Under the hot barrel of a moulding machine, two steel bearers run lengthways. The tray closes the gap between them and carries what stands or hangs there. Datum: its front edge and the centre line.

- Bearers: 40 mm wide, centred ±150, from 120 to 910 mm back; the tray lies on them. Their top lies 10 mm below the parts that stand on the tray.
- On top: a barrel support, foot 90 x 40 mm, at 550, loaded with 5.2 kN; four cross brackets at 185, 475, 760 and 890, standing over the bearers; a cover foot with M6 screws at 30 and 65, ±150.
- Below: a 32 kg terminal box with M8 threads at 215 and 815 on the centre line.
- Through it: a 20 mm cable harness at 700; M16 lifting eyes at 310, ±150, threaded into the bearers.

Sixty a year.

The 10 mm step between bearers and brackets sets the thickness. The tray is a flat plate of S235, 910 x 350 mm, laser-cut with its holes and welded to the bearers. It laps 5 mm over their outer faces, which leaves a ledge for the weld.

The barrel support is the load that matters. It stands in the middle of a 260 mm span. The welds run along the outer edges only, so the plate is not counted as clamped: 5.2 kN x 260 / 4 = 338 N·m. If 150 mm of the plate's length works, that gives 135 MPa, under 60% of yield.

The box hangs on two screws through 9 mm holes. The harness gets a 50 mm hole, which leaves room for an edge liner. The eyes pass through 17.5 mm holes, so lifting loads go into the bearers. Only the cover's four M6 holes are tapped in the plate.

CAD program (OpenSCAD, mm):

```openscad
// Shroud tray, drawn where it lies in the machine: front edge at x = 980, back toward +X, centre line at y = 0, underside at z = 1540.

$fn = 96;

CLEARANCE_M8 = 9;
CLEARANCE_M16 = 17.5;
SUPPLY_HOLE = 50;
HARNESS_X = 1680;
BEARER_Y = 150;
BEARER_T = 40;
BEARER_X = [1100, 2930];
BEARER_Z = [1450, 1540];
BEARER_STEP = 1890;
EYE_X = 1290;
SHROUD_X = [980, 2700];
SHROUD_TRAY_T = 10;
SHROUD_FOOT = 80;
HEATER_BOX = [790, 256, 270];
HEATER_BOX_SCREW_X = 300;
SHROUD_FRONT_SCREW_D = 6;
eps = 0.1;

function both(half, middle = 0) = [middle - half, middle + half];

module hole(x, y, d)
    translate([x, y, -eps])
        cylinder(d = d, h = SHROUD_TRAY_T + 2 * eps);

module plate() {
    width = 2 * (BEARER_Y + BEARER_T / 2 + 5);

    difference() {
        translate([SHROUD_X[0], -width / 2, 0])
            cube([BEARER_STEP - SHROUD_X[0], width, SHROUD_TRAY_T]);

        // heater box screws
        for (x = both(HEATER_BOX_SCREW_X, BEARER_X[0] + HEATER_BOX[0] / 2))
            hole(x, 0, CLEARANCE_M8);

        // harness port
        hole(HARNESS_X, 0, SUPPLY_HOLE);

        for (y = both(BEARER_Y)) {
            // eye bolts
            hole(EYE_X, y, CLEARANCE_M16);

            // shroud front screws, tapped
            for (x = [30, SHROUD_FOOT - 15])
                hole(SHROUD_X[0] + x, y, SHROUD_FRONT_SCREW_D);
        }
    }
}

translate([0, 0, BEARER_Z[1]])
    plate();
```
